Inside a robot's wrist pivot, a belt pulley has to turn a small bevel pinion. This part joins them. Distances run outward from the wrist centre.
- Pinion: bore 12 mm, from 30 to 42 mm, front hub face 20 mm across. A wall stands at 26 mm.
- Two ball bearings, 12 x 24 x 6 mm, at 42 to 48 and 57 to 63 mm, with a 12 mm lip seal between them. Shoulders in their housing, at 48 and 57 mm, hold the outer rings apart.
- Pulley: bore 11 mm, 18.5 mm long, from 66.5 mm. Its cover leaves room to 87 mm. An M4 set screw in its hub bears on the shaft at 82 mm.
- Both take 4 x 4 x 10 mm keys, 2.5 mm deep in the shaft.
- The pinion has spiral teeth and is driven both ways: it pushes outward under torque one way and pulls inward under torque the other. Nothing may shift along the axis.
- Torque: 0.64 N m, peaks of 1.9 N m, at up to 4,850 rpm.
- The pinion goes on first, then the whole is slid through the bearings from inside.
- 300 a year.

Stress is low. At the pulley's keyway the core is 10.98 - 2.5 = 8.5 mm, and 1.9 N m gives 16 x 1,900 / (π x 8.5³) = 16 N/mm². What counts is straight seats and a surface for the seal, so it is turned from quenched and tempered 42CrMo4 in one piece, and the keyways are milled. Turning alone does not make the seal's surface: its fine spiral marks can carry grease past the lip, and the steel, at about 30 HRC, is softer than the 45 HRC that lip seals call for. Between the bearings the shaft is therefore induction-hardened to at least 45 HRC and then plunge-ground. The bearing seats are ground in the same set-up, as hardening can pull them out of line.

A 16 mm collar, 2 mm thick, holds the pinion from the front and stays 2 mm off the wall. The pinion's back rests on the first bearing. A groove for a 12 x 1 mm circlip starts at 63.2 mm, 0.2 mm behind the second bearing. Collar, circlip and a shim ring hold pinion and bearings together without a nut. Without the shim there is play: the groove is 1.1 mm wide and the clip 1 mm thick, so even with the groove right behind the bearing the shaft can shift 0.1 mm when the torque reverses. The shim ring, 12 mm in bore and 15 mm across, goes between the second bearing and the clip. It is nominally 0.2 + 1.1 - 1 = 0.3 mm thick, and its thickness is picked to the end play measured at assembly without it. The 0.2 mm gives the shim a seat on the full 12 mm, and leaves room for the clip when the parts come out a little long.

The seat stays 12 mm to 66.5 mm, then steps to 10.98 mm. That step is the pulley's shoulder, and the pulley's set screw keeps it there. The shaft ends flush with the pulley at 85 mm. Wear under the seal lip should be checked on test.

The part in CadQuery (millimetres):

```python
"""Bevel shaft."""

import cadquery as cq


def key_slot(d, middle):
    """A keyway in a shaft along z, cut outwards from its floor."""
    return cq.Workplane("YZ", origin=(d / 2 - KEY_DEPTH, 0, middle)).slot2D(KEY_LENGTH, KEY_W, 90).extrude(KEY_W)


KEY_W, KEY_LENGTH, KEY_DEPTH = 4, 10, 2.5  # DIN 6885 A: width, length, depth in the shaft
SERVO_SHAFT, SERVO_KEY_Z = 11, 18
WEB_Y = 57
PULLEY_Y = 66.5
PIVOT_FLANGE = (88, 6)
PULLEY_L = 18.5
PIVOT_Z = 42
PIVOT_TOP = WEB_Y + PIVOT_FLANGE[1]
PINION_Z, CIRCLIP = 30, (11.5, 1.1)  # groove of DIN 471 12 x 1
GROOVE_Z = PIVOT_TOP + 0.2  # a shim ring, nominally 0.3 thick and picked at assembly, lies between the second bearing and the clip
SHAFT_D, SHAFT_TOP = SERVO_SHAFT - 0.02, PULLEY_Y + PULLEY_L
# Between the bearings the shaft is induction-hardened to at least 45 HRC for the seal, then plunge-ground together with the bearing seats
BEVEL_SHAFT = [  # (diameter, height)
    (0, PINION_Z - 2),
    (16 - 2 * 0.4, PINION_Z - 2), (16, PINION_Z - 2 + 0.4),
    (16, PINION_Z), (12, PINION_Z),
    (12, GROOVE_Z), (CIRCLIP[0], GROOVE_Z),
    (CIRCLIP[0], GROOVE_Z + CIRCLIP[1]), (12, GROOVE_Z + CIRCLIP[1]),
    (12, PULLEY_Y - 0.3), (12 - 2 * 0.3, PULLEY_Y),
    (SHAFT_D, PULLEY_Y),
    (SHAFT_D, SHAFT_TOP - 0.5), (SHAFT_D - 2 * 0.5, SHAFT_TOP),
    (0, SHAFT_TOP),
]
SHAFT_KEYS = [(12, (PINION_Z + PIVOT_Z) / 2), (SERVO_SHAFT, WEB_Y + SERVO_KEY_Z)]

shaft = (
    cq.Workplane("XZ")
    .polyline([(d / 2, z) for d, z in BEVEL_SHAFT])
    .close()
    .revolve(360, (0, 0, 0), (0, 1, 0))
)
for d, z in SHAFT_KEYS:
    shaft = shaft.cut(key_slot(d, z))

result = shaft
```
